The control cabinet of a mobile robot still lacks its roof and front wall. Origin: the middle of the cabinet's floor, underside; x toward the back, y toward the door, mm.

Already fixed:
- the floor, x ±162.5, 1.5 thick;
- the back wall, outer face at x 162.5, upper edge at z 445.5;
- a fan-side end plate at y -225 to -220 and a door frame at y 218 to 223, both 322 wide, from z 1.5 to 445.5, with corners rounded 1.5;
- a 2 thick door that closes on the frame and ends flush at y 225, z 447.

The joints must keep dust out and carry the cabinet's earth. Someone will rest 10 kg of tools on the roof, and hands will touch its edges. 100 a year.

Roof and front wall are one sheet with a single fold, so the front upper corner needs no seam. It is 1.5 mm DC01, laser-cut, deburred, folded, and powder coated after welding. Welded seams close the joints and carry the earth.

The end plates reach z 445.5 and x -161, so a 1.5 mm skin brings the outside to z 447 and x -162.5, flush with door and floor. The fold's inside radius is 1.5 mm, to match the plates' corners.

At the back the roof lies on top of the back wall's edge. At the front the wall stands on the floor. Each seam is thus an edge on a face, easy to line up and weld.

The sheet is 448 mm deep, from y -225 to 223, and leaves the last 2 mm to the door.

Ten kilograms spread over the 322 mm span give about 24 MPa. The rims are broken by 0.3 mm for hands and paint.

CAD program (CadQuery, mm):

```python
"""Cabinet top."""

import cadquery as cq

EDGE_BREAK = 0.3  # the cut edges of sheet and plate that a hand meets are dressed so far before coating

SKIN_T = 2
THIN_T = 1.5
CABINET = (325, 450, 447)
_x, _y, _z = CABINET[0] / 2, CABINET[1] / 2, CABINET[2]
CABINET_SPAN = (-_y, _y - SKIN_T)


def make_cabinet_top():
    bend = 2 * THIN_T  # outside radius: the inside radius is one thickness
    top = (
        cq.Workplane("XZ", origin=(0, CABINET_SPAN[1], 0))
        .moveTo(_x, _z)
        .lineTo(-_x + bend, _z)
        .tangentArcPoint((-_x, _z - bend), relative=False)
        .lineTo(-_x, THIN_T)
        .lineTo(-_x + THIN_T, THIN_T)
        .lineTo(-_x + THIN_T, _z - bend)
        .tangentArcPoint((-_x + bend, _z - THIN_T), relative=False)
        .lineTo(_x, _z - THIN_T)
        .close()
        .extrude(CABINET_SPAN[1] - CABINET_SPAN[0])
    )
    # The rim of both skins: every edge of the cut faces but the short ones through the thickness
    return (
        top.faces("<Y or >Y or >X or <Z")
        .edges()
        .filter(lambda edge: edge.Length() > 1.1 * THIN_T)
        .chamfer(EDGE_BREAK)
    )


result = make_cabinet_top()
```
